We need the piece that joins a generator's cradle to its rubber mounts, one at each corner, so 12,000 a year.

Take the mount's stud as the axis and its flat top as zero height. The stud is M10 and stands 18 mm up; the top plate is 40 mm long in the crank's direction. The cradle's rail ends 34 mm from the stud, toward the middle of the machine. It is a 4 mm steel angle. Its flat spans from 34 mm on the crank side of the stud to 28 mm on the outer side, with its underside 25 mm below zero. Its upright is at the outer edge and reaches 10 mm above zero. The bracket is welded to that end. Left and right rails are mirror images.

Each corner carries a quarter of 100 kg, and three times that in a jolt. The mount must be free to flex.

The rail's flat lies lower than the mount's top, so the bracket has to step up as well as reach out. One fold does both: a leg closes the rail's end, and a flat reaches over the mount with an 11 mm hole for the stud. I cut it from 4 mm S235, the rail's own thickness, which suits the MIG weld.

A jolt puts 3 × 245 = 735 N on the stud. With a 32 mm lever that is 23.5 N·m. The flat is 68 mm wide, so its modulus is 68 × 4² / 6 = 181 mm³ and the stress 130 MPa, well under S235's yield.

The width is 34 mm each side of the stud. That covers the rail's inner edge and leaves a 6 mm land for weld beyond its upright. Being symmetrical, the same piece fits all four corners. The leg stays 10 mm clear of the mount's plate.

The part in FreeCAD (millimetres):

```python
"""Mount bracket."""

import FreeCAD as App
import Part
from FreeCAD import Vector

BASE_TOP = 170
MOUNT_L = 40
MOUNT_H = 55
MOUNT_Y = 122
MOUNT_REACH = 34
RAIL_T = 4
RAIL_IN = 88
RAIL_TOP = 204
CLEAR = {4: 4.5, 5: 5.5, 6: 6.6, 8: 9, 10: 11}  # clearance holes

half = MOUNT_Y - RAIL_IN
foot = RAIL_TOP - RAIL_T - BASE_TOP - MOUNT_H


def nearest_edge(shape, point):
    return min(shape.Edges, key=lambda e: e.CenterOfMass.distanceToPoint(point))


profile = Part.makePolygon([
    Vector(-MOUNT_REACH, -half, foot),
    Vector(-MOUNT_REACH, -half, RAIL_T),
    Vector(MOUNT_L / 2, -half, RAIL_T),
    Vector(MOUNT_L / 2, -half, 0),
    Vector(RAIL_T - MOUNT_REACH, -half, 0),
    Vector(RAIL_T - MOUNT_REACH, -half, foot),
    Vector(-MOUNT_REACH, -half, foot),
])
bracket = Part.Face(profile).extrude(Vector(0, 2 * half, 0))

# inside radius t
outer = nearest_edge(bracket, Vector(-MOUNT_REACH, 0, RAIL_T))
bracket = bracket.makeFillet(2 * RAIL_T, [outer])
inner = nearest_edge(bracket, Vector(RAIL_T - MOUNT_REACH, 0, 0))
bracket = bracket.makeFillet(RAIL_T, [inner])

bracket = bracket.cut(Part.makeCylinder(CLEAR[10] / 2, 16, Vector(0, 0, -8)))

result = bracket
Part.show(result)
```
